This gear turns a robot's wrist-bend drive through 90°, one to one. Datum: the point where the two axes cross; distances run back along the gear's own axis.

- **Mating gear:** straight mitre, module 2, 24 teeth, 8 mm face. The room round our gear is 52 mm across.
- **Own bearing:** 35 × 47 × 10, front face at 36, with a 0.5 mm shim on either side to set the mesh.
- **Drive shaft:** enters from behind with an involute spline, module 0.6, 38 teeth, ending at 96.
- **Inside:** a second, independent pinion runs through this one on two bearings, 17 × 30 × 7 from 21 to 28 and 17 × 26 × 5 from 44 to 49. Its tail reaches out behind.

Torque peaks at 19.2 N m, with the drive's friction losses counted, at up to 1,800 rpm, in grease. 400 a year.

Everything nests, so the gear becomes a hollow shank with teeth on its front. It is turned from 16MnCr5, toothed, broached and case-hardened. The three bearing seats are then ground in one holding, so that both pinions run true to each other.

At the mean radius of 21.2 mm the teeth carry 19,200 / 21.2 = 906 N. The tips are turned off at 50.4 mm to clear the room.

A 39 mm collar bears on the front shim. Behind the bearing a groove takes a snap ring, which holds the second shim. Inside, the 30 mm seat steps down to 26 mm, with a groove for a ring in front of the rear bearing. The bore then runs at 24.6 mm to the spline, which is broached from 95 to 113.

The weak spot is the front: between the tooth roots at their inner ends and the 30 mm bearing seat only about 1.5 mm of metal remains.

The part in build123d (millimetres):

```python
"""J5 mitre pinion. Its hollow shank takes the J5 shaft's spline from behind and carries the J6 pinion inside."""

import math
from collections import namedtuple
from build123d import *

FOREARM_LENGTH = 1225
STOCK = 3
LEAD_IN = 0.5
PRESS = 0.02
FIRM = 0.03
RING_FIT = 0.01
BACKLASH = 0.04
SMALL_BORE, PRESSURE_ANGLE, DEDENDUM, SHIM = 15, 20, 1.25, 0.5
Thread = namedtuple("Thread", "pitch clearance head key counterbore")
METRIC = {3: Thread(0.5, 3.4, 5.5, 2.5, 6.5), 4: Thread(0.7, 4.5, 7, 3, 8), 5: Thread(0.8, 5.5, 8.5, 4, 10), 6: Thread(1, 6.6, 10, 5, 11),
          8: Thread(1.25, 9, 13, 6, 15), 10: Thread(1.5, 11, 16, 8, 18), 12: Thread(1.75, 13.5, 18, 10, 20),
          16: Thread(2, 17.5, 24, 14, 26), 20: Thread(2.5, 22, 30, 17, 33)}
POINT_ANGLE, CUTTER_RADIUS = 140, 10
Flat = namedtuple("Flat", "name at length width over", defaults=(STOCK + 1,))
Seat = namedtuple("Seat", "name at d depth cored fit over boss lead", defaults=(0, False, 0, 0, LEAD_IN))
Drilled = namedtuple("Drilled", "name at d depth counterbore over", defaults=(0, 0))
Reamed = namedtuple("Reamed", "name at d depth")
Keyseat = namedtuple("Keyseat", "name at length width depth")
LeadIn = namedtuple("LeadIn", "name at d")
Notch = namedtuple("Notch", "name at length depth", defaults=(1,))  # a home mark: a V-groove along the plane's x
Flats = namedtuple("Flats", "name at across depth")  # a hexagon on the end of a shaft
MitreTeeth = namedtuple("MitreTeeth", "name at gear turn")  # the plane lies at the apex; the first gap stands that share of a pitch from its x
Turned = namedtuple("Turned", "outside inside necks reliefs", defaults=((), ()))
Teeth = namedtuple("Teeth", "module count start end")
Lobes = namedtuple("Lobes", "circles")  # an outline of overlapping circles (u, v, diameter)


def on(way, level, spots=((0, 0),)):
    """Planes that look along way at that level. Spots are (y, z) on an X face, (x, z) on a Y face, (x, y) on a Z face."""
    axis, sign = "XYZ".index(way[1]), int(way[0] + "1")
    normal = tuple(sign * (k == axis) for k in range(3))
    return [Plane((*spot[:axis], level, *spot[axis:]), x_dir=(0, 1, 0) if axis == 0 else (1, 0, 0), z_dir=normal) for spot in spots]


def polar(radius, angle, centre=(0, 0)):
    return centre[0] + radius * math.cos(math.radians(angle)), centre[1] + radius * math.sin(math.radians(angle))


def ring(diameter, count, first=0, centre=(0, 0)):
    return [polar(diameter / 2, first + 360 * k / count, centre) for k in range(count)]


def groups(spots, angles, centre=(0, 0)):
    """The same (radial, tangential) spots at each angle."""
    return [polar(across, angle + 90, polar(out, angle, centre)) for angle in angles for out, across in spots]


def rectangle(u0, u1, v0, v1, radius=0):
    return [(u0, v0, radius), (u1, v0, radius), (u1, v1, radius), (u0, v1, radius)]


def steps(start, *lengths):
    """A stepped profile from (diameter, z where it ends)."""
    starts = [start, *[z for _, z in lengths]]
    return [point for z0, (d, z1) in zip(starts, lengths) for point in ((d, z0), (d, z1))]


Bearing = namedtuple("Bearing", "name bore outer width")
B6701 = Bearing("ball bearing 6701-2RS 12x18x4", 12, 18, 4)
B6803, B6903 = Bearing("ball bearing 6803-2RS C3 17x26x5", 17, 26, 5), Bearing("ball bearing 6903 C3 17x30x7", 17, 30, 7)
B6805, B6807 = Bearing("ball bearing 6805-2RS C4 25x37x7", 25, 37, 7), Bearing("ball bearing 6807-2RS C4 35x47x7", 35, 47, 7)
B6910 = Bearing("ball bearing 6910-2RS C3 50x72x12", 50, 72, 12)
B3807 = Bearing("double-row angular-contact ball bearing 3807-2RS C3 35x47x10", 35, 47, 10)
SnapRing = namedtuple("SnapRing", "name groove rim thick")
SW35 = SnapRing("SW 35", 33.9, 38.5, 1.5)
SB26 = SnapRing("SB 26", 26.8, 23.3, 1.2)
RING_PLAY = 0.1
Reducer = namedtuple("Reducer", "name ratio length output cap case nose flange bolts bolt sunk taps dowels input cranks pins cord")
FLUTE_ANGLES = (45, 135, 225, 315)
J4_SCREWS, J4_DOWEL = groups([polar(62, angle) for angle in (-14.5, 0, 14.5)], FLUTE_ANGLES), [(0, 62)]
J4_REDUCER = Reducer("hollow cycloidal reducer 29:1 300 Nm with main bearings", 29, 88, 104, (140, 20), 124, (132, 22), (165, 36, 58),
                     ring(152, 16, 11.25), 6, 0, [(J4_SCREWS, 8, 22)], [(J4_DOWEL, 8, 12)], 42, (), 30, 2)
Mitre = namedtuple("Mitre", "module count face outer")
LARGE_MITRE, SMALL_MITRE = Mitre(2, 24, 8, 50.4), Mitre(2, 16, 7, 34.4)
Train = namedtuple("Train", "pinion gear angle x")
J5_TRAIN = Train(40, 80, 35, 126)
J4_TRAIN = Train(30, 90, -35, 145)
J4_BEARING_X = 172
TUBE_END = 478
J4_SEAL = (38, 50, 7)
J4_FACE = TUBE_END + J4_REDUCER.flange[2]
PINION_BEARING_X = 36
J6_BEARING_X, J5_BEARING_X = J5_TRAIN.x - 2, J4_TRAIN.x - 2
Shaft = namedtuple("Shaft", "d bore start seat shoulder press key high long spline socket")  # socket: the bore of the hub that the spline enters
SPLINE_MODULE = 0.6
SPLINE_LEAD = 1.5
HOB_ROOM = 12
J5_SOCKET, J6_SOCKET = (95, 113), (128, 142)  # back from the wrist centre. The J6 pinion's tail enters the J5 shaft first, then J5's spline engages, then J6's
J4_SOCKET = (J4_FACE - J4_REDUCER.length, J4_FACE - J4_REDUCER.length + 31)
SHAFTS = {"J4": Shaft(J4_SEAL[0], 28, 158, 36, J4_BEARING_X + B6910.width, FIRM, 6, 4, 20, Teeth(SPLINE_MODULE, 55, J4_SOCKET[0] + HOB_ROOM, J4_SOCKET[1] - 1), 32),
          "J5": Shaft(26, 16, 133, 24, J5_BEARING_X + B6807.width, FIRM, 5, 3, 12, Teeth(SPLINE_MODULE, 38, FOREARM_LENGTH - J5_SOCKET[1], FOREARM_LENGTH - J5_SOCKET[0] - 1), 22),
          "J6": Shaft(B6701.bore - PRESS, 0, 100, 10, J6_BEARING_X + B6805.width, PRESS, 3, 3, 20, Teeth(SPLINE_MODULE, 17, FOREARM_LENGTH - J6_SOCKET[1], FOREARM_LENGTH - J6_SOCKET[0] - 1), 9.5)}


def toe_share(g):
    """How far the toe of a mitre's teeth lies from the apex, as a share of the heel's distance."""
    return 1 - g.face * math.sqrt(2) / (g.module * g.count)


def mitre_blank(g, back, bore, necks=(), reliefs=(), tail=()):
    """Along +z from the apex. back: the steps behind the back cone; tail: the outside behind those; bore: the inside from the floor of the toe's recess on, where that floor's z is None."""
    def cone(height, share=1):
        rise, heel = height / math.sqrt(2), g.module * g.count / 2
        return round(2 * share * (heel + rise), 2), round(share * (heel - rise), 2)

    deep, toe = -(DEDENDUM + 0.35) * g.module, toe_share(g)
    (tip, front), (recess, floor), (heel_tip, heel_z), (rim, behind) = cone(g.module, toe), cone(deep, toe), cone(g.module), cone(deep)
    trimmed = [(g.outer, round(heel_z * g.outer / heel_tip, 2)), (g.outer, round(heel_z + (heel_tip - g.outer) / 2, 2))]
    inside = [(tip - 0.6, front), (recess - 0.6, floor), *[(d, floor if z is None else z) for d, z in bore]]
    return Turned([(tip, front), *trimmed, (rim, behind), *steps(behind, *back), *tail], inside, necks, reliefs)


def socket_mouth(s, end):
    """The bore of a splined hub, up to a mouth that is wider than the teeth."""
    return [(s.socket, end - SPLINE_LEAD), (s.socket + 2 * SPLINE_LEAD, end)]


J5_RING_Z = PINION_BEARING_X + B3807.width + SHIM
J6_FRONT_BEARING = 21
J6_REAR_BEARING = 44
J5_MITRE_PINION = mitre_blank(LARGE_MITRE, [(39, PINION_BEARING_X - SHIM), (B3807.bore + RING_FIT, J5_RING_Z + 4), (B3807.bore - 1, J5_SOCKET[1])],
                              [*steps(None, (B6903.outer - RING_FIT, J6_FRONT_BEARING + B6903.width), (B6803.outer - RING_FIT, J6_REAR_BEARING + B6803.width), (24.6, J5_SOCKET[0])),
                               (SHAFTS["J5"].socket, J5_SOCKET[0]), *socket_mouth(SHAFTS["J5"], J5_SOCKET[1])],
                              [(SW35.groove, J5_RING_Z - RING_PLAY, J5_RING_Z + SW35.thick)], [(SB26.groove, J6_REAR_BEARING - SB26.thick - RING_PLAY, J6_REAR_BEARING)])
MITRE_TEETH = {name: MitreTeeth("teeth", on("-Z", 0), g, turn) for name, g, turn in (
    ("J5 pinion", LARGE_MITRE, 0.5), ("J5 wheel", LARGE_MITRE, 0), ("J6 pinion", SMALL_MITRE, 0.5), ("cross shaft", SMALL_MITRE, 0), ("J6 wheel", SMALL_MITRE, 0.5))}


def outline(corners):
    """A face in the XY plane from corners (u, v) or (u, v, radius), or from lobes."""
    if isinstance(corners, Lobes):
        return (Sketch() + [disc(d, (u, v)) for u, v, d in corners.circles]).face()
    points = [Vector(c[0], c[1]) for c in corners]
    if sum(a.cross(b).Z for a, b in zip(points, points[1:] + points[:1])) < 0:
        points, corners = points[::-1], corners[::-1]
    turns = []
    for k, point in enumerate(points):
        back, ahead = (points[k - 1] - point).normalized(), (points[(k + 1) % len(points)] - point).normalized()
        radius, half = sum(corners[k][2:]), math.radians(back.get_angle(ahead)) / 2
        if radius:
            middle = point + (back + ahead).normalized() * (radius / math.sin(half) - radius)
            turns.append((point + back * radius / math.tan(half), middle, point + ahead * radius / math.tan(half)))
        else:
            turns.append((point,))
    edges = []
    for turn, following in zip(turns, turns[1:] + turns[:1]):
        edges += [Edge.make_three_point_arc(*turn)] if len(turn) == 3 else []
        edges += [Edge.make_line(turn[-1], following[0])] if (following[0] - turn[-1]).length > 1e-6 else []
    return Face(Wire(edges))


def disc(diameter, spot=(0, 0)):
    return Face(Wire.make_circle(diameter / 2, Plane((*spot, 0))))


def section(profile):
    """A half section (radius, z) that is revolved about Z."""
    return Plane.XZ * outline(profile)


def prism(face, axis, start, end, taper=0, edge=0):
    """A sketch drawn along X, Y or Z from one level to another, with draft and a round on its far rim."""
    plane = {"X": Plane.YZ.offset(start), "Y": Plane.XZ.offset(-start), "Z": Plane.XY.offset(start)}[axis]
    way = Vector(*[(end - start) * (k == axis) for k in "XYZ"])
    placed = plane * face
    placed = placed if placed.normal_at().dot(way) > 0 else -placed
    solid = Solid.extrude_taper(placed, way, taper) if taper else Solid.extrude(placed, way)
    return solid.fillet(edge, solid.faces().sort_by(Axis((0, 0, 0), way))[-1].edges()) if edge else solid


def eased(solid, radius):
    """A cast form with all its edges rounded."""
    return solid.fillet(radius, solid.edges())


def rod(diameter, start, end, spot=(0, 0), axis="Z"):
    return prism(disc(diameter, spot), axis, start, end)


def lathe(profile):
    """A solid of revolution about Z from (radius, z) points."""
    return Solid.revolve(section([p for p, q in zip(profile, profile[1:] + profile[:1]) if p[:2] != q[:2]]), 360, Axis.Z)


def block(x0, x1, y0, y1, z0, z1, edge=0):
    solid = Solid.make_box(x1 - x0, y1 - y0, z1 - z0, Plane((x0, y0, z0)))
    return eased(solid, edge) if edge else solid


def drill_point(diameter):
    return diameter / 2 / math.tan(math.radians(POINT_ANGLE / 2))


def tap_drill(hole):
    """Pitch, drill and drilled depth of a tapped hole."""
    pitch = hole.pitch or METRIC[hole.size].pitch
    return pitch, round((hole.size - pitch) * 20) / 20, hole.through or hole.depth + 2 * pitch


def hollow(feature):
    """The metal that a feature takes away, below and above the XY plane."""
    f, kind = feature, type(feature)
    if kind is Flat:
        return prism(outline(rectangle(-f.length / 2, f.length / 2, -f.width / 2, f.width / 2, CUTTER_RADIUS + 0.5)), "Z", 0, f.over)
    if kind is Keyseat:
        return prism(outline(rectangle(-f.length / 2, f.length / 2, -f.width / 2, f.width / 2, f.width / 2)), "Z", -f.depth, 1)
    if kind is Flats:
        return prism(Face(disc(2 * f.across).outer_wire(), [hexagon(f.across).outer_wire()]), "Z", -f.depth, 0)
    if kind is MitreTeeth:
        return Rot(180, 0, 0) * Compound(mitre_gaps(f.gear, f.turn))
    if kind is Notch:
        ends = [Pos(side * f.length / 2, 0) * lathe([(0, -f.depth), (f.depth + 1, 1), (0, 1)]) for side in (-1, 1)]
        return prism(outline([(0, -f.depth), (f.depth + 1, 1), (-f.depth - 1, 1)]), "X", -f.length / 2, f.length / 2).fuse(*ends)
    if kind is LeadIn:
        wall = [(f.d / 2 - LEAD_IN, -2 * LEAD_IN), (f.d / 2 + LEAD_IN, 0)]
    elif kind is Seat:
        lead = f.lead * f.fit
        wall = [(f.d / 2, -f.depth), (f.d / 2, -lead), (f.d / 2 + lead, 0), (f.d / 2 + lead, f.over)]
    elif kind is Drilled:
        wall = [(f.d / 2, -f.depth), (f.d / 2, 0), (f.counterbore / 2, 0), (f.counterbore / 2, f.over)] if f.counterbore else [(f.d / 2, -f.depth), (f.d / 2, 0)]
    elif kind is Reamed:
        wall = [(0, -f.depth - 1 - drill_point(f.d)), (f.d / 2 - 0.1, -f.depth - 1), (f.d / 2 - 0.1, -f.depth), (f.d / 2, -f.depth), (f.d / 2, 0)]
    else:
        _, core, deep = tap_drill(f)
        wall = [(0, -deep - drill_point(core)), (core / 2, -deep), (core / 2, -f.depth), (f.size / 2, -f.depth), (f.size / 2, 0)][(deep == f.depth) * 2:]
    middle = f.boss / 2 if kind is Seat else 0
    return lathe([(middle, wall[0][1]), *wall, (middle, wall[-1][1])])


def machine(features):
    """Cuts faces, seats and holes into the piece that is being built."""
    tools = [plane.location * tool for feature in features for tool in [hollow(feature)] for plane in feature.at]
    if tools:
        add(tools, mode=Mode.SUBTRACT)


def contour(turned, lead=LEAD_IN):
    """The half section (radius, z) of a turned piece, its outer corners chamfered."""
    low, high = turned.outside[0][1], turned.outside[-1][1]
    inside = turned.inside if turned.inside and turned.inside[0][1] == low else [(0, low), (0, turned.inside[0][1] if turned.inside else high), *turned.inside]
    inside = inside if inside[-1][1] == high else [*inside, (0, inside[-1][1]), (0, high)]
    corners, points = [Vector(d / 2, z) for d, z in turned.outside + inside[::-1]], []
    for k, p in enumerate(corners):
        back, ahead = corners[k - 1] - p, corners[(k + 1) % len(corners)] - p
        hidden = 2 * p.X < SMALL_BORE and p.Y not in (low, high)
        sharp = p.X and not hidden and back.cross(ahead).Z < 0 and abs(back.dot(ahead)) < 1e-6 and min(back.length, ahead.length) > 2 * lead
        points += [p + back.normalized() * lead, p + ahead.normalized() * lead] if sharp else [p]
    return [(p.X, p.Y) for p in points]


def half_tooth(teeth, radius, thinned=BACKLASH):
    """Half the angle that an involute tooth takes up at that radius."""
    pitch, angle = teeth.module * teeth.count / 2, math.radians(PRESSURE_ANGLE)
    involute = lambda a: math.tan(a) - a
    return math.degrees((math.pi * teeth.module / 2 - thinned) / (2 * pitch) + involute(angle) - involute(math.acos(min(pitch * math.cos(angle) / radius, 1))))


def tooth_gaps(teeth):
    """What the hob takes away: involute flanks, a tooth on +X."""
    m, count = teeth.module, teeth.count
    pitch = m * count / 2
    base, root, tip = pitch * math.cos(math.radians(PRESSURE_ANGLE)), pitch - DEDENDUM * m, pitch + DEDENDUM * m
    foot, middle = max(base, root), 180 / count
    flanks = [[(*polar(r, middle + side * (middle - half_tooth(teeth, r))), 0) for r in (root, foot, (foot + tip) / 2, tip)] for side in (-1, 1)]
    edges = [Edge.make_line(flanks[0][k], flanks[1][k]) for k in (0, 3)]
    edges += [Edge.make_three_point_arc(*f[1:]) for f in flanks] + [Edge.make_line(*f[:2]) for f in flanks if foot > root]
    gap = prism(Face(Wire(edges)), "Z", teeth.start, teeth.end)
    return [Rot(0, 0, 360 * k / count) * gap for k in range(count)]


def socket_outline(s):
    """The section of the broach for a shaft's spline."""
    t = s.spline
    pitch = t.module * t.count / 2
    radii = (s.socket / 2 - 0.05, pitch + 0.3 * t.module, pitch + DEDENDUM * t.module)
    return [polar(r, 360 * k / t.count + side * half_tooth(t, r, -BACKLASH / 2)) for k in range(t.count) for side in (-1, 1) for r in radii[::-side]]


def mitre_flank(g, count=7):
    """One side of the tooth gap on +X, from the root to above the tip: points at z = 1 on the rays from the apex. The flank is a spherical involute with a straight foot."""
    pitch, reach = math.pi / 4, g.module * g.count / math.sqrt(2)
    base = math.asin(math.sin(pitch) * math.cos(math.radians(PRESSURE_ANGLE)))
    root, top = (pitch + math.atan(height * g.module / reach) for height in (-DEDENDUM, 1.1))
    involute = lambda cone: math.acos(math.cos(cone) / math.cos(base)) / math.sin(base) - math.acos(math.tan(base) / math.tan(cone))
    half_gap = lambda cone: (math.pi * g.module / 2 + BACKLASH) / (g.module * g.count) + involute(cone) - involute(pitch)
    cones = [base + (top - base) * (k / (count - 1)) ** 1.5 for k in range(count)]
    flank = [Vector(*polar(math.tan(cone), math.degrees(half_gap(cone))), 1) for cone in cones]
    return [Vector(math.tan(root), flank[0].Y * math.cos(base) / math.cos(root), 1), *flank]


def mitre_gaps(g, turn):
    """What the cutter takes away; the first gap stands that share of a pitch from +X."""
    heel, left = g.module * g.count / 2, mitre_flank(g)
    right = [Vector(p.X, -p.Y, 1) for p in left]
    straight = [Edge.make_line(*ends) for ends in (left[:2], right[:2], (left[0], right[0]), (left[-1], right[-1]))]
    rim = Wire([*straight, Edge.make_spline(left[1:]), Edge.make_spline(right[1:])])
    gap = Solid.make_loft([scale(rim, z, about=(0, 0, 0), mode=Mode.PRIVATE).wire() for z in (heel / 2, heel + 1.2 * g.module)], ruled=True)
    return [Rot(0, 0, 360 * (k + turn) / g.count) * gap for k in range(g.count)]


def collar(bore, outer, start, end):
    return lathe(rectangle(bore / 2, outer / 2, start, end))


def keyway(way):
    return block(0, way.reach, -way.width / 2, way.width / 2, way.start, way.end)


def hexagon(across):
    return outline(ring(across / math.cos(math.pi / 6), 6))


def turned_piece(turned, features=(), teeth=None, key=None):
    with BuildPart() as piece:
        revolve(section(contour(turned)), Axis.Z)
        for d, start, end in turned.necks:
            add(collar(d, max(turned.outside)[0] + 1, start, end), mode=Mode.SUBTRACT)
        for d, start, end in turned.reliefs:
            add(rod(d, start, end), mode=Mode.SUBTRACT)
        if teeth:
            add(tooth_gaps(teeth), mode=Mode.SUBTRACT)
        if key:
            add(keyway(key), mode=Mode.SUBTRACT)
        machine(features)
    return piece.part


blank = J5_MITRE_PINION
axis = "J5"
socket = J5_SOCKET

with BuildPart() as pinion:
    add(turned_piece(blank, [MITRE_TEETH[f"{axis} pinion"]]))
    add(prism(outline(socket_outline(SHAFTS[axis])), "Z", *socket), mode=Mode.SUBTRACT)

result = pinion.part
```
